- Purpose: joins one propeller motor to the tip of a multirotor's arm. A second motor sits on the same axis on the arm's other face.
- Datum: motor axis, x outward along the arm, in mm.
- Motor foot: 25 in diameter, four M3 threads 4.5 deep on a 19 circle, at 45 degrees to x.
- The shaft's foot carries a 7 mm washer and a screw, just inside the motor foot.
- The motor's bell, 37 in diameter, turns above the foot.
- Arm tip: flat, 36 wide from x = -13 to 24, narrowing inboard to 22 at x = -34. A square 19.5 window lies on the axis.
- The arm has M3 threads at (19, ±13) and (-20.5, ±9.5).
- Load: 32 N along the axis, either way, and 0.64 N m about it.
- Outdoors; 8,000 a year.

With another motor behind the arm, this motor's screws cannot be reached once it is mounted. So the plate is screwed to the motor first, then to the arm from the motor's own side.

It is a flat laser cutting in 1.5 mm 6061-T6, anodised, following the arm tip from x = -27 to 24. M3 x 6 screws then reach 4.5 mm into the foot.

Their 5.7 mm heads span 19.1 mm, so they drop into the 19.5 mm window and locate the motor. The outer screw heads clear the bell by at least 1.2 mm, leaving a way in for the key. A 9 mm centre hole gives room at the shaft's foot.

The worst bending is across the inboard pair of motor holes: 16 N x 13.8 mm over a 29.4 mm net width gives 20 MPa.

The part in CadQuery (millimetres):

```python
"""Motor plate."""

import math
import cadquery as cq

M3_CLEAR = 3.3
BOLT_CIRCLE = 19  # four M3, the usual foot of a 3115 motor
REACH = 240
ARM_HALF = 11
TIP_HALF = 18
SHEET_T = 1.5
SHANK = (70, 206)
TIP_START = 227
TIP_END = 264
MOTOR_PLATE_START = 213
SHAFT_ROOM_D = 9
TIP_SCREWS = [(r, s * t) for r, t in ((259, 13), (219.5, 9.5)) for s in (1, -1)]


def turned(point, angle):
    """A point of the plan, turned about the origin."""
    c, s = math.cos(math.radians(angle)), math.sin(math.radians(angle))
    return (point[0] * c - point[1] * s, point[0] * s + point[1] * c)


def both_sides(half):
    """A closed outline from its half on +y."""
    return half + [(x, -y) for x, y in reversed(half) if y]


MOTOR_HOLES = [turned((BOLT_CIRCLE / 2, 0), 45 + 90 * k) for k in range(4)]

start_half = ARM_HALF + (TIP_HALF - ARM_HALF) * (MOTOR_PLATE_START - SHANK[1]) / (TIP_START - SHANK[1])
half = [(MOTOR_PLATE_START - REACH, start_half), (TIP_START - REACH, TIP_HALF), (TIP_END - REACH, TIP_HALF)]
plate = (
    cq.Workplane("XY")
    .polyline(both_sides(half))
    .close()
    .extrude(SHEET_T)
    .edges("|Z")
    .fillet(2)
    .faces(">Z")
    .workplane(origin=(0, 0, 0))
    .pushPoints(MOTOR_HOLES + [(r - REACH, t) for r, t in TIP_SCREWS])
    .hole(M3_CLEAR)
    .faces(">Z")
    .workplane(origin=(0, 0, 0))
    .hole(SHAFT_ROOM_D)
)

result = plate
```
